Three of these hold a tin of up to 0.9 kg by friction, without denting it. Distances are from the jaw's pivot, down along the jaw and sideways; minus is toward the tin.

- Two jaw plates, 15 mm apart, hold the finger by four 2 mm pins at 12.6 mm down and -11, -5.4, 0.2 and 5.8 mm sideways.
- Between the plates turns the carrier's leg, whose corners pass 7.1 mm from the pivot. Two links end there too, 14.5 mm toward the tin, and reach 4 mm down.
- When it grips, the jaw leans 15° from the tin's upright wall, tip outward.
- Contact: 13 N, about 63 mm below the pivot and 3 mm under the tin's rim. Tins are 87 mm in diameter.
- The tip must stay within 120 mm of the pivot, or it strikes the bench.
- It should give way round what it presses, and spring back.
- Clean, dry room; a wearing part that customers replace. 600 a year.

The finger must bend but not fold, so I make it a tapered ladder: two skins 2.5 mm thick, joined by five 2 mm ribs. Pressed on one side, it curls round the load. TPU gives the spring and the grip, and at 600 a year a small mould pays for a shape with six windows.

It is 81 mm long and tapers 10° on each side, so the gripping face leans 25° from the tin's wall. A flat face would touch only the tin's rim, and push the tin down. Six ridges of 1 mm radius cross it near the tip, and a round ridge meets the wall squarely at any lean.

The root is solid round the four pins. The load's 0.66 N·m puts at most 35 N on one, or 1.2 MPa in the TPU. The mould parts at mid-width, with 0.5° of draft.

CAD program (FreeCAD, mm):

```python
"""Finger. A fin-ray ladder that bends round what it presses; parted at z = 0."""

import math

import FreeCAD as App
import Part
from FreeCAD import Vector


def polar(radius, angle, about=(0, 0)):
    return (about[0] + radius * math.cos(math.radians(angle)), about[1] + radius * math.sin(math.radians(angle)))


def swung(point, angle, about=(0, 0)):
    return polar(point[1], angle + 90, polar(point[0], angle, about))


JAW_ANGLE = 15
FINGER_W = 15
CARRIER_ARM = 40
CARRIER_LEG = 11
JAW_PIVOT = (CARRIER_ARM - CARRIER_LEG / 2, -27.5)
ROOT_PIN = 2
ROOT_PINS = [(-11 + 5.6 * k, -12.6) for k in range(4)]
FINGER_MID, FINGER_TIP, FINGER_TIP_HALF, FINGER_TAPER, FINGER_ROOT, FINGER_HEEL = -1.7, -85, 1.4, 10, (-16.5, -8.7), -4
FINGER_SKIN, FINGER_RIB, FINGER_RIBS, FINGER_LAST, FINGER_DRAFT = 2.5, 2, (-27, -36.5, -46, -55.5, -65), -75, 0.5
CANISTER_D = 87
SQUEEZE = 0.2
RIDGE_R = 1
RIDGE_PITCH = 5
RIDGE_COUNT = 6


def finger_half(y):
    return FINGER_TIP_HALF + (y - FINGER_TIP) * math.tan(math.radians(FINGER_TAPER))


FINGER_TOE = swung((FINGER_MID - FINGER_TIP_HALF, FINGER_TIP), JAW_ANGLE, JAW_PIVOT)
FINGER_LEAN = math.radians(JAW_ANGLE + FINGER_TAPER)
RIDGE_FROM_TOE = (FINGER_TOE[0] - CANISTER_D / 2 - RIDGE_R + SQUEEZE) / math.sin(FINGER_LEAN)
RIDGES = [polar(RIDGE_FROM_TOE + RIDGE_PITCH * (1 - k), 90 + FINGER_TAPER, (FINGER_MID - FINGER_TIP_HALF, FINGER_TIP)) for k in range(RIDGE_COUNT)]


def drafted(points, draft):
    """A prism through anticlockwise corners (x, y) at z = 0, its sides leaning in by draft towards both ends."""
    spots = [Vector(x, y, 0) for x, y in points]
    normals = [Vector(0, 0, 1).cross(spots[(k + 1) % len(spots)] - spots[k]).normalize() for k in range(len(spots))]
    sections = []
    for z in (-FINGER_W / 2, 0, FINGER_W / 2):
        inset = abs(z) * math.tan(math.radians(draft))
        corners = []
        for k, spot in enumerate(spots):
            before, after = normals[k - 1], normals[k]
            corners.append(spot + (before + after) * (inset / (1 + before.dot(after))) + Vector(0, 0, z))
        sections.append(Part.makePolygon(corners + corners[:1]))
    return Part.makeLoft(sections, True, True)


def ridge(x, y):
    """A round ridge, thickest at z = 0."""
    end_r = RIDGE_R - FINGER_W / 2 * math.tan(math.radians(FINGER_DRAFT))
    lower = Part.makeCone(end_r, RIDGE_R, FINGER_W / 2, Vector(x, y, -FINGER_W / 2))
    upper = Part.makeCone(RIDGE_R, end_r, FINGER_W / 2, Vector(x, y, 0))
    return lower.fuse(upper)


def edge(s, y, inset=0):
    return (FINGER_MID + s * (finger_half(y) - inset), y)


tops = [FINGER_ROOT[0]] + [y - FINGER_RIB / 2 for y in FINGER_RIBS]
bottoms = [y + FINGER_RIB / 2 for y in FINGER_RIBS] + [FINGER_LAST]
outline = [edge(-1, FINGER_TIP), edge(1, FINGER_TIP), edge(1, FINGER_HEEL), edge(1, FINGER_HEEL, FINGER_SKIN), edge(1, FINGER_ROOT[1], FINGER_SKIN), edge(-1, FINGER_ROOT[1])]
finger = drafted(outline, FINGER_DRAFT)
for top, bottom in zip(tops, bottoms):
    window = [edge(-1, bottom, FINGER_SKIN), edge(1, bottom, FINGER_SKIN), edge(1, top, FINGER_SKIN), edge(-1, top, FINGER_SKIN)]
    finger = finger.cut(drafted(window, -FINGER_DRAFT))
finger = finger.multiFuse([ridge(x, y) for x, y in RIDGES]).removeSplitter()
for x, y in ROOT_PINS:
    finger = finger.cut(Part.makeCylinder(ROOT_PIN / 2, FINGER_W, Vector(x, y, -FINGER_W / 2)))

result = finger
Part.show(result)
```
